When a shaker runs at 1,500 rpm, a 250 g microplate pulls with 0.25 x 24.7 = 6.2 N, and a spring at the end of its nest has to hold it against a pad, yet let a hand press it in from above with 15 N at most. The spring lives in a rail's pocket, 49 mm wide, 2.4 mm deep and 9 mm high, which the platform closes from below and which opens toward the plate through a window 45 mm wide over its full height. Measured from the pocket's back wall, the seated plate's end stands 5.2 mm away, give or take 0.25, and its lowest flange is 2.41 mm high; plates reach 70 °C, and four nests in 2,000 instruments need 8,000 springs a year.

The force must come from a space 2.4 mm deep, so I fold a strip into a hairpin. Its back stands on the pocket's wall and its tongue slopes down through the window, where it also serves as the lead-in for the plate. It is blanked and bent from 0.18 mm full-hard stainless 301, its bends across the rolling direction, with inside radii of 0.8 mm, over four thicknesses.

Back and fold are 48 mm wide, the tongue 44. The shoulders catch behind the window's edges, so the spring needs no fastener. It is 8.8 mm high, so it can rise by 0.2 mm at most.

Free, the nose stands 6.03 mm from the wall, so the plate bends it by 0.83 mm. At an estimated 14.7 N/mm, still to be tested, that gives 12 N, and 8.5 to 16 N over the range of plate lengths. The fold then sees about 12 x 7 / 0.24 = 350 MPa. At 70 °C a polypropylene plate has grown by 0.75 mm and its aluminium nest by 0.15, so the longest plate bends the spring by 0.83 + 0.25 + 0.6 = 1.68 mm. That gives 25 N, and about 25 x 7 / 0.24 = 730 MPa in the fold. Soft 301 would yield even under a cold plate; full-hard strip yields at about 965 MPa and springs back.

The nose lies 2 mm up, below the top of the lowest flange. Its tip turns back by 60 degrees, so a plate rides over a round edge when lifted out.

The model, in build123d:

```python
"""Plate spring. A hairpin of strip: its back stands on x = 0, its tongue slopes down toward -x as a lead-in."""

from build123d import *

STRIP = 0.18
SPRING_R = 0.8
SPRING_W = 48
TONGUE_W = 44
SPRING_BACK, SPRING_EAR, SPRING_LEG, SPRING_TIP, SPRING_BENDS = 7.8, 0.5, 7.1, 0.5, (145, 60)  # as formed: a plate bends it back 0.8 mm, with 12 N

r, (top, toe) = SPRING_R + STRIP / 2, SPRING_BENDS
with BuildPart() as spring:
    for width, leg in ((SPRING_W, SPRING_EAR), (TONGUE_W, SPRING_LEG)):
        with BuildLine() as path:
            Line((-STRIP / 2, 0), (-STRIP / 2, SPRING_BACK))
            bend = CenterArc((-STRIP / 2 - r, SPRING_BACK), r, 0, top)
            way = Vector(0, 1).rotate(Axis.Z, top)
            front = Line(bend @ 1, bend @ 1 + way * leg)
            if width == TONGUE_W:
                nose = CenterArc(front @ 1 + way.rotate(Axis.Z, 90) * r, r, top, toe)
                Line(nose @ 1, nose @ 1 + way.rotate(Axis.Z, toe) * SPRING_TIP)
        with BuildSketch():
            Rectangle(STRIP, width, align=(Align.MAX, Align.CENTER))
        sweep(path=Plane.XZ * path.wire())

result = spring.part
```
